A liquid distributor rides on the end of a turning drum, and its 80 mm round housing must be kept from turning with it. The housing's outer face is open over its bearings and has four M6 threads on a 59 mm circle, at 45 degrees to the horizontal; in the same plane, 390 mm from the drum's axis, to the rear and 20 degrees above the horizontal, a fixed 40 mm square tube ends in an M10 thread. The drum's rim turns 5 mm inside that plane. Friction in the distributor is about 4 N m, everything is splashed with mud and a water-based treatment liquid, and ten are needed a year.

Both mounting faces lie in one plane, so a flat plate connects them without a bend. 4 N m at 390 mm is only 10 N at the anchor, and strength decides nothing. The arm is sized to stay straight when it is handled and knocked: 6 mm thick and 36 mm wide.

The round end is 88 mm across and has no hole in its middle, so it also closes the housing and covers the bearings. It takes four 6.6 mm holes. With a round 11 mm hole at the far end they would let the arm shift only 0.8 mm, which is too little for a tube that reaches 780 mm from its weld and can end 3 mm out. Across the arm the housing turns to follow, but along it a round hole could miss the thread by about 2 mm. The far end therefore has a slot 11 mm wide and 17 mm long, lengthwise in the arm, which gives 3.5 mm each way.

304 stainless, laser-cut and passivated, stands the liquid without a coating that the screw heads would break.

CAD program (build123d, mm):

```python
"""Torque arm.

Its origin lies on the drum's axis, in the housing's outer face; x points forward, y up and z outward, away from the drum.
"""

from math import acos, cos, radians, sin, tan
from build123d import *

CLEAR = {3: 3.4, 5: 5.5, 6: 6.6, 8: 9, 10: 11, 12: 13.5, 14: 15.5}  # clearance holes, ISO 273 medium
HOUSING_D = 80
HOUSING_PCD = 59
TORQUE_T = 6
SCRAPER_R = 390
SCRAPER_ANGLE = 160
ARM_SLOT_L = 17  # 3.5 each way along the arm for the M10 screw, as the welded tube can end 3 out


def polar(r, angle):
    return r * cos(radians(angle)), r * sin(radians(angle))


def ring(d, count, start=0):
    return [polar(d / 2, start + 360 * k / count) for k in range(count)]


def course(points, closed=False):
    """Lines and arcs through corners (x, y) or (x, y, radius)."""
    corners, stops = [Vector(p[0], p[1]) for p in points], []
    for k, (corner, point) in enumerate(zip(corners, points)):
        if len(point) < 3 or not point[2]:
            stops.append((corner, None, corner))
            continue
        back, on = (corners[k - 1] - corner).normalized(), (corners[(k + 1) % len(corners)] - corner).normalized()
        half = acos(back.dot(on)) / 2
        reach = point[2] / tan(half)
        stops.append((corner + back * reach, corner + (back + on).normalized() * point[2] * (1 / sin(half) - 1), corner + on * reach))
    edges = []
    for k, (start, middle, end) in enumerate(stops):
        if middle is not None:
            edges.append(Edge.make_three_point_arc(start, middle, end))
        goal = stops[(k + 1) % len(stops)][0]
        if (closed or k + 1 < len(stops)) and (goal - end).length > 1e-6:
            edges.append(Edge.make_line(end, goal))
    return edges


def outline(points):
    face = Face(Wire(course(points, closed=True)))
    return face if face.normal_at().Z > 0 else -face


def rod(d, a, b, mode=Mode.ADD):
    way = Vector(b) - Vector(a)
    add(Solid.make_cylinder(d / 2, way.length, Plane(a, z_dir=way)), mode=mode)


def holes(d, points):
    with Locations(*points):
        Hole(d / 2)


def rectangle(x0, x1, y0, y1, r=0):
    return outline([(x0, y0, r), (x1, y0, r), (x1, y1, r), (x0, y1, r)])


HOUSING_SCREWS = ring(HOUSING_PCD, 4, 45)


def torque_plate(angles):
    rod(HOUSING_D + 8, (0, 0, 0), (0, 0, TORQUE_T))
    for a in angles:
        extrude(Rot(0, 0, a) * rectangle(0, SCRAPER_R + 20, -18, 18, 12), TORQUE_T)
    for a in angles:
        extrude(Rot(0, 0, a) * rectangle(SCRAPER_R - ARM_SLOT_L / 2, SCRAPER_R + ARM_SLOT_L / 2, -CLEAR[10] / 2, CLEAR[10] / 2, CLEAR[10] / 2), TORQUE_T, mode=Mode.SUBTRACT)
    holes(CLEAR[6], HOUSING_SCREWS)


with BuildPart() as arm:
    torque_plate([SCRAPER_ANGLE])

result = arm.part
```
